One of the four studs that hold a 3.5-inch drive in its carrier must come off by hand, because a smaller drive needs its space. It sits in a keyhole through a 1.2 mm web, with a closed end 2.9 mm across, a slot 2.7 mm wide and a round opening 4.1 mm across, 4 mm from the closed end; outside the web there is a clear slot 4.1 mm wide and 1.0 mm deep, and inside, the drive's face stands 1.2 mm away, give or take 0.2 mm, with a 6-32 hole opposite the closed end, while a thin plate with a 6.6 mm hole may lie between. Plugging in pushes the stud towards the closed end with up to 32 N; when not in use it is parked in a clip whose waist is 3.7 mm wide, and 200,000 are needed a year, to V-0.

The stud works like a button in the keyhole. It has a head outside the web, a neck through it, and a collar and pin on the drive's side. It is moulded in PC-ABS V0, parted along its axis, with the gate on the collar's rim.

The head is 3.9 mm across and 0.8 mm thick, so it passes the 4.1 mm opening and stays below the outer face. The neck is 2.8 mm across and clicks through the 2.7 mm slot into the closed end. It is 1.3 mm long, 0.1 mm more than the web. The head is also 0.2 mm wider than the parking clip's waist, and clicks in there too.

The collar is 5.6 mm across, to steady the stud on the web, and passes the plate's 6.6 mm hole. It is 1 mm thick and just touches the nearest drive. The pin is 2.5 mm across and 3 mm long, with a tapered nose. With the load 2.7 mm from the neck, 32 N gives at most 40 MPa there.

The model, in CadQuery:

```python
"""Rear peg. Its origin lies in the face of its collar that bears on the web."""

import cadquery as cq

DRIVE_W = 101.6
PEG_D = 2.5
PEG_TIP = DRIVE_W / 2 - 2.8
INNER = 51
RECESS_Y = 52
COLLAR_D, COLLAR_T = 5.6, RECESS_Y - INNER
NECK_D = 2.8
NECK_L = 1.3
HEAD_D = 3.9
HEAD_T = 0.8

r, top = NECK_D / 2, NECK_L + HEAD_T
tip = PEG_TIP - RECESS_Y

# A peg along y with a rounded root and a tapered, rounded nose, below the collar, neck and head
loose = (
    cq.Workplane("XY")
    .polyline([
        (0, tip),
        (PEG_D / 2 - 0.4, tip),
        (PEG_D / 2 - 0.05, tip + 1.3),
        (PEG_D / 2, -COLLAR_T),
        (COLLAR_D / 2, -COLLAR_T),
        (COLLAR_D / 2, 0),
        (r, 0),
        (r, NECK_L),
        (HEAD_D / 2, NECK_L),
        (HEAD_D / 2, top),
        (0, top),
    ])
    .close()
    .revolve(360, (0, 0, 0), (0, 1, 0))
)

# Nose, head, then the peg's root and the collar's rim
loose = loose.edges("<Y").fillet(0.4)
loose = loose.edges(">Y").fillet(0.3)
loose = (
    loose.edges("%CIRCLE")
    .filter(lambda e: abs(e.Center().y + COLLAR_T) < 1e-4)
    .fillet(0.3)
)

result = loose
```
